Steel strap 16 or 19 mm wide is tightened in a hand tool by this wheel, which bites into the upper of two layers and drives it with up to 8,000 N at the rim while 13.7 kN presses it down. It turns with a hexagonal shaft, 15.9 mm across flats, between a thin link 8 mm in front of the strap's centreline and a shaft shoulder 8.2 mm behind it. With no strap in the tool, the shaft's axis stands 16.2 mm above the tips of a hardened toothed gripper, which the wheel must clear by 0.2 mm; it works in dust and damp, wears, and is replaced on site, and 2,000 a year are needed.

The wheel must grip with 8,000 / 13,700 = 0.58, so sharp teeth have to sink into the strap. It is turned from tool steel O1, its 62 teeth are hobbed, the bore is broached, and it is hardened to 60 HRC.

The diameter of 32 mm leaves the 0.2 mm over the gripper. The width of 16 mm fills the space between link and shoulder and suits the narrower strap.

The teeth are 1.1 mm deep and end almost in a point, 0.04 mm wide. They run straight across, because slanted ones would push the wheel along its shaft. Seven V grooves, 0.8 mm deep and 2 mm apart, cross them. They cut each tooth's edge from 16 to about 9.5 mm, so the same pressure drives it deeper.

A through hexagon of 16 mm slides on the shaft and takes 8,000 x 16 mm = 128 Nm without a key. At its corners 5.6 mm of steel remains below the teeth.

CAD program (build123d, mm):

```python
"""Feed wheel."""

from math import cos, radians, sin, sqrt, tan
from build123d import *

WHEEL_D, WHEEL_W, WHEEL_MODULE, WHEEL_GROOVES, WHEEL_GROOVE, DRIVE_HEX = 32, 16, 0.5, 7, 0.8, 16


def turned(point, angle, origin=(0, 0)):
    """A point given about origin, turned anticlockwise."""
    c, s = cos(radians(angle)), sin(radians(angle))
    return origin[0] + point[0] * c - point[1] * s, origin[1] + point[0] * s + point[1] * c


CUT = Mode.SUBTRACT


def outline(corners):
    """A face through corners (u, v) or (u, v, fillet radius)."""
    face = Face(Wire.make_polygon([c[:2] for c in corners]))
    for u, v, radius in (c for c in corners if len(c) == 3):
        face = face.fillet_2d(radius, [face.vertices().sort_by_distance((u, v, 0))[0]])
    return face


def extrude_z(face, z0, z1, mode=Mode.ADD):
    """Extrudes a plan (x, y)."""
    extrude(Plane.XY.offset(z0) * face, z1 - z0, dir=(0, 0, 1), mode=mode)


def hexagon_corners(flats):
    return [turned((0, flats / sqrt(3)), 60 * k) for k in range(6)]


def hexagon(flats, z0, z1, mode=Mode.ADD):
    extrude_z(outline(hexagon_corners(flats)), z0, z1, mode)


def revolved(profile, mode=Mode.ADD):
    """Revolves corners (radius, z)."""
    revolve(Plane.XZ * outline(profile), Axis.Z, mode=mode)


WHEEL_TEETH = round(WHEEL_D / WHEEL_MODULE) - 2
WHEEL_RINGS = [WHEEL_W * (k + 1) / (WHEEL_GROOVES + 1) for k in range(WHEEL_GROOVES)]

tip, root = WHEEL_D / 2, WHEEL_D / 2 - 2.25 * WHEEL_MODULE
tooth = [(root, -0.54), (tip, -0.02), (tip, 0.02), (root, 0.54)]
with BuildPart() as wheel:  # sharp straight teeth, which give no end thrust, crossed by V grooves
    extrude_z(outline([turned(p, 360 * (k + 0.5) / WHEEL_TEETH) for k in range(WHEEL_TEETH) for p in tooth]), 0, WHEEL_W)
    rim = [(tip + 1 - WHEEL_GROOVE - depth, z + side * tan(radians(30))) for z in WHEEL_RINGS for depth, side in ((0, -1), (1, 0), (0, 1))]
    revolved([(0, -1), (tip + 0.2, -1), *rim, (tip + 0.2, WHEEL_W + 1), (0, WHEEL_W + 1)], Mode.INTERSECT)
    hexagon(DRIVE_HEX, 0, WHEEL_W, CUT)

result = wheel.part
```
